This piece carries water at 6,200 bar from a 3/8 in tube to a 1/4 in port. We need 2,000 a year.

Measure from the face where the tube enters. A nut screws in there: 3/4-16 UNF-2B, its full thread reaching 13.0 mm deep and its end 14.1 mm. The floor is at 15.9 mm, with a 60 to 62° seat of 6.76 mm mouth for the tube's cone. Leakage past that seat must escape to the outside.

The other end screws into a 9/16-18 port: floor 11.1 mm deep, 60° seat, 4.37 mm mouth. Its standard cone is 57 to 59° with a 3.18 mm tip. Keep the piece under 68 mm long.

The nut pulls with up to 45 kN. Inch spanners apply 95 N m at the nut end and 34 N m at the port. Flow is 3 l/min, at 20 m/s or less. Surroundings are wet.

Pressure settles the steel. Outside the sealing cones, the thinnest wall under pressure is the 12.2 mm neck, kept below the nose thread's root for tool run-out. Around a 2 mm bore, 17-4PH aged to 1,000 MPa yields through at 1.155 × 1,000 × ln 6.1 = 2,090 MPa, 3.4 times the rating. The bore gives 15.9 m/s.

It is turned from round bar. The socket thread and seat share one holding, the nose thread and cone another, so each cone runs true to its thread. The flats are then milled to 1 in, leaving 3 mm over the socket's relief. The 32 mm hexagon has 12 mm beyond the seat, with only the bore through it, for the spanner.

The relief runs from 13.5 mm to the floor, and a 2.35 mm weep hole opens it to one flat. The nose cone is 5 mm long, so it seats with the thread's end 4 mm off the port floor. Its thin tip relies on the port's seat for support.

The model, in build123d:

```python
"""Body."""

from math import radians, tan
from build123d import *

INCH = 25.4
CORNER_ANGLE = 30  # on the hexagons' corners, from the end face
FACE_INSET = 0.4  # the round end face lies this far inside the flats
TOOL_R = 0.4  # radius in turned corners
EDGE = 0.3  # edge break
BODY_AF = INCH
BODY_HEX_L = 32
BODY_L = 59.5
NECK_D = 12.2
NECK_L = 4
NECK_R = 1.5
RAMP_ANGLE = 30  # from the neck up to the thread
NOSE_D = 9 / 16 * INCH
NOSE_LEAD_IN = 0.9  # 45 degrees, down to the thread's root
CONE_ANGLE = 58  # middle of the band
CONE_TIP_D = INCH / 8
CONE_L = 5
BORE_D = 2  # reamed, without a step from seat to tip
PORT_D = 3 / 4 * INCH
PORT_THREAD_L = 13.5
PORT_DEPTH = 15.9
PORT_RELIEF_D = 19.4  # thread relief and leak gallery
SEAT_ANGLE = 61  # middle of the band
SEAT_D = 6.76
WEEP_D = 2.35
WEEP_X = 14.3
WEEP_DEPTH = 4.5  # through one wall
NECK_END = BODY_HEX_L + NECK_L
THREAD_START = NECK_END + (NOSE_D - NECK_D) / 2 / tan(radians(RAMP_ANGLE))
CONE_START = BODY_L - CONE_L
CONE_BASE_D = CONE_TIP_D + 2 * CONE_L * tan(radians(CONE_ANGLE / 2))
SEAT_END = PORT_DEPTH + (SEAT_D - BORE_D) / 2 / tan(radians(SEAT_ANGLE / 2))


def hexagon(af, start, end):
    """Hexagon along x with the corners turned off at both ends."""
    face_r = af / 2 - FACE_INSET
    outer_r = 0.6 * af
    drop = (outer_r - face_r) * tan(radians(CORNER_ANGLE))
    with BuildPart() as bar:
        with BuildSketch(Plane.YZ.offset(start)):
            RegularPolygon(af / 2, 6, major_radius=False)
        extrude(amount=end - start)
        with BuildSketch():
            Polygon((start, 0), (end, 0), (end, face_r), (end - drop, outer_r),
                    (start + drop, outer_r), (start, face_r), align=None)
        revolve(axis=Axis.X, mode=Mode.INTERSECT)
    return bar.part


def corner(sketch, x, d):
    """The corner of a half section at a place and a diameter."""
    return sketch.vertices().sort_by_distance((x, d / 2, 0))[0]


with BuildPart() as body:
    add(hexagon(BODY_AF, 0, BODY_HEX_L))
    # Neck, thread and sealing cone
    with BuildSketch() as nose:
        Polygon((0, 0), (BODY_L, 0), (BODY_L, CONE_TIP_D / 2), (CONE_START, CONE_BASE_D / 2),
                (CONE_START, NOSE_D / 2 - NOSE_LEAD_IN), (CONE_START - NOSE_LEAD_IN, NOSE_D / 2),
                (THREAD_START, NOSE_D / 2), (NECK_END, NECK_D / 2), (BODY_HEX_L, NECK_D / 2),
                (BODY_HEX_L, PORT_D / 2), (0, PORT_D / 2), align=None)
        fillet(corner(nose, BODY_HEX_L, NECK_D), NECK_R)
        fillet(corner(nose, CONE_START, CONE_BASE_D), TOOL_R)
    revolve(axis=Axis.X)
    # Socket, relief, seat and bore
    with BuildSketch():
        Polygon((0, 0), (BODY_L, 0), (BODY_L, BORE_D / 2), (SEAT_END, BORE_D / 2), (PORT_DEPTH, SEAT_D / 2),
                (PORT_DEPTH, PORT_RELIEF_D / 2), (PORT_THREAD_L, PORT_RELIEF_D / 2),
                (PORT_THREAD_L, PORT_D / 2), (EDGE, PORT_D / 2), (0, PORT_D / 2 + EDGE), align=None)
    revolve(axis=Axis.X, mode=Mode.SUBTRACT)
    # Weep hole
    with Locations((WEEP_X, 0, BODY_AF / 2)):
        Hole(WEEP_D / 2, WEEP_DEPTH)

result = body.part
```
